- Floor of a quadcopter's body: ties four arms together and carries the equipment. 300 a year, used outdoors.
- Datum: on the top face, midway between the four motors and 107 behind the plate's front end, x right, y forward, mm.
- Arms below, 11.4 wide, angled 22.5° forward and 41.5° aft. M3 screws, front: (±31.9, 61.4), (±7.9, 51.4); rear: (±30.1, −17.7), (±9.2, 0.9). Each tip lifts 25 N, 122 beyond the rear outer screw.
- M3 posts: (±9.2, −32), (±9.2, −89.5). M3 board stack: 30.5 square about (0, 28); needs air below.
- M2: camera cage (±9.4, 85), (±9.4, 71); receiver table (±12, −75); tail (±10.8, −113); video unit, 25.5 square about (0, −53.5), cooling ribs down.
- Cover pins, 2 mm: (±14, 59), (±11.5, −24.5), (±14.2, −82).
- Insulated lead inserts, 24.2 x 4.2, along y at (±20, 28).
- Buzzer at (0, −30.6), sounding downward. Open 6 mm sight hole at (0, 64.7), under the one in the top plate.
- Cage ends at y = 107, tail at −127.5. Cover skirts stand at x = ±17.25, y −38 to −68.

A rear arm levers on two screws 28 mm apart, so 25 N at its tip becomes 25 x 122 / 28 = 109 N at the inner screw and 134 N at the outer one. That calls for a stiff sheet, and I take 3 mm T700 carbon laminate. Everything lies in one plane, so a router cuts it without tooling. A 2 mm cutter fits the smallest holes and the rounded inside corners.

One plate runs from camera to battery plug, 234.5 mm long, so all the equipment shares one datum. Four ears follow the arms and end 7 mm beyond the outer screws. Between them the edge draws in to the body's outline, and to ±17.1 mm beside the skirts.

The lead slots leave 2.8 mm of carbon to the edge. Two 8 x 18 mm windows give the board stack air. An 18 x 29 mm window bares the video unit's ribs, and a 9 x 14 mm one behind lets the air out. M3 holes are 3.2 mm, M2 and pin holes 2.2 mm.

CAD program (FreeCAD, mm):

```python
"""Main plate. Lies on the arm roots and carries everything from the camera to the battery plug.
z = 0 is its underside; the top face, on which the brief's datum lies, is at z = 3."""

import math
import FreeCAD as App
import Part
from FreeCAD import Vector

PLATE_T = 3
M2_CLEAR = 2.2
M3_CLEAR = 3.2
MOTOR_X, MOTOR_Y = 121.5, 98.5
FRONT = dict(y=MOTOR_Y, angle=22.5, outer=97, inner=123)  # outer, inner: its two screws, from the motor
REAR = dict(y=-MOTOR_Y, angle=-41.5, outer=122, inner=150)
ROOT_HALF = 5.7
EAR = 7  # the plates reach so far beyond the outer screw
COMB = (4.4, 24.4)
NOSE_Y, DECK_FRONT, DECK_REAR, TAIL_Y = 108, 67, -95, -127.5
COVER_PLAY = 0.15
COVER_PINS = [(14, 59), (11.5, -24.5), (14.2, -82)]
SKIRT = (-38, -68, 17.1, 2.5)  # from y, to y, x of the plate's edge, depth: here the cover reaches down beside the plate
SIGHT_Y = 64.7  # open sight hole, under the one in the top plate
MID_POST, REAR_POST = (9.2, -32), (9.2, -89.5)
STACK_Y = 28
STACK_PITCH = 30.5
PHASE_X = 20
VIDEO_Y = -53.5
VIDEO_PITCH = 25.5
BUZZER_Y = -30.6
HOLDER_POST = (12, -75)
CAGE_HALF = 12.4
CAGE_FEET = [(9.4, 85), (9.4, 71)]
TAIL_PLAN = [(15.2, DECK_REAR - COVER_PLAY, 0), (14.4, -106, 0), (12.7, TAIL_Y, 2.5)]
TAIL_FOOT = (10.8, -113)


def rounded(corners):
    """A polygon through (x, y, corner radius)."""
    points = [Vector(c[0], c[1], 0) for c in corners]
    bends = []
    for i, corner in enumerate(corners):
        point = points[i]
        radius = corner[2] if corner[2:] else 0
        if not radius:
            bends.append((point, None, point))
            continue
        back = (points[i - 1] - point).normalize()
        ahead = (points[(i + 1) % len(points)] - point).normalize()
        half = back.getAngle(ahead) / 2
        reach = radius / math.tan(half)
        middle = point + (back + ahead).normalize() * (radius / math.sin(half) - radius)
        bends.append((point + back * reach, middle, point + ahead * reach))
    edges = []
    for i, (start, middle, end) in enumerate(bends):
        edges.append(Part.LineSegment(bends[i - 1][2], start).toShape())
        if middle is not None:
            edges.append(Part.Arc(start, middle, end).toShape())
    return Part.Face(Part.Wire(edges))


def rounded_rectangle(x, y, width, height, radius):
    w, h = width / 2, height / 2
    return rounded([(x - w, y - h, radius), (x + w, y - h, radius), (x + w, y + h, radius), (x - w, y + h, radius)])


def slot(x, y, width, length):
    """A slot along y, with round ends."""
    r, h = width / 2, (length - width) / 2
    a, b = Vector(x + r, y - h, 0), Vector(x + r, y + h, 0)
    c, d = Vector(x - r, y + h, 0), Vector(x - r, y - h, 0)
    return Part.Face(Part.Wire([
        Part.LineSegment(a, b).toShape(),
        Part.Arc(b, Vector(x, y + h + r, 0), c).toShape(),
        Part.LineSegment(c, d).toShape(),
        Part.Arc(d, Vector(x, y - h - r, 0), a).toShape(),
    ]))


def both(points):
    """Points of the right side, followed by their mirror images on the left."""
    return [*points, *[(-p[0], *p[1:]) for p in reversed(points)]]


def square(pitch, y=0):
    return both([(pitch / 2, y + pitch / 2), (pitch / 2, y - pitch / 2)])


def on_arm(arm, x, y=0):
    """Where a point of a right-hand arm lies in plan."""
    turn = math.radians(arm["angle"])
    return MOTOR_X + x * math.cos(turn) - y * math.sin(turn), arm["y"] + x * math.sin(turn) + y * math.cos(turn)


def ear(arm):
    """The two corners of a plate's ear on that arm, front one first."""
    return [(*on_arm(arm, EAR - arm["outer"], y), 3) for y in (ROOT_HALF, -ROOT_HALF)]


OUTER_SCREWS = both([on_arm(arm, -arm["outer"]) for arm in (FRONT, REAR)])
INNER_SCREWS = both([on_arm(arm, -arm["inner"]) for arm in (FRONT, REAR)])
POSTS = both([MID_POST, REAR_POST])
STANDOFFS = INNER_SCREWS + POSTS
HOLDER_SCREWS = both([HOLDER_POST])
INSERTS = both(CAGE_FEET) + both([TAIL_FOOT]) + HOLDER_SCREWS

front, rear = FRONT["outer"], REAR["outer"]
edge = [(CAGE_HALF, NOSE_Y - 1, 3), (CAGE_HALF, DECK_FRONT, 6), (*on_arm(FRONT, -front - 13, ROOT_HALF), 4), *ear(FRONT),
        (*on_arm(FRONT, -front - 9.8, -ROOT_HALF), 1.5), (25, 45), (25, 9, 2), (22.2, 3.6, 1.5),
        (*on_arm(REAR, -rear - 11.8, ROOT_HALF), 4), *ear(REAR), (*on_arm(REAR, -rear - 14, -ROOT_HALF), 2.6),
        (14.6, -18), (14.6, -28.6, 2), (SKIRT[2], -33.1, 2), (SKIRT[2], SKIRT[1] - 1.5, 1.2), (18.5, SKIRT[1] - 3.5, 1), (15.3, DECK_REAR), *TAIL_PLAN[1:]]
up = Vector(0, 0, PLATE_T)
plate = rounded(both(edge)).extrude(up)

holes = []
for x, y in [*OUTER_SCREWS, *STANDOFFS, *square(STACK_PITCH, STACK_Y), (0, BUZZER_Y)]:
    holes.append(Part.makeCylinder(M3_CLEAR / 2, PLATE_T, Vector(x, y, 0)))
for x, y in [*INSERTS, *square(VIDEO_PITCH, VIDEO_Y), *both(COVER_PINS)]:
    holes.append(Part.makeCylinder(M2_CLEAR / 2, PLATE_T, Vector(x, y, 0)))
holes.append(Part.makeCylinder(3, PLATE_T, Vector(0, SIGHT_Y, 0)))
for x, y in both([(PHASE_X, STACK_Y)]):  # for the lead combs
    holes.append(slot(x, y, COMB[0], COMB[1]).extrude(up))
for x, y in both([(6, STACK_Y)]):  # air for the speed controller
    holes.append(rounded_rectangle(x, y, 8, 18, 2.5).extrude(up))
# bares the video unit's ribs to the air under the belly
holes.append(rounded_rectangle(0, VIDEO_Y, 18, 29, 4).extrude(up))
# lets out the air that has passed over it
holes.append(rounded_rectangle(0, DECK_REAR - 6, 9, 14, 2.5).extrude(up))

result = plate.cut(holes)
Part.show(result)
```
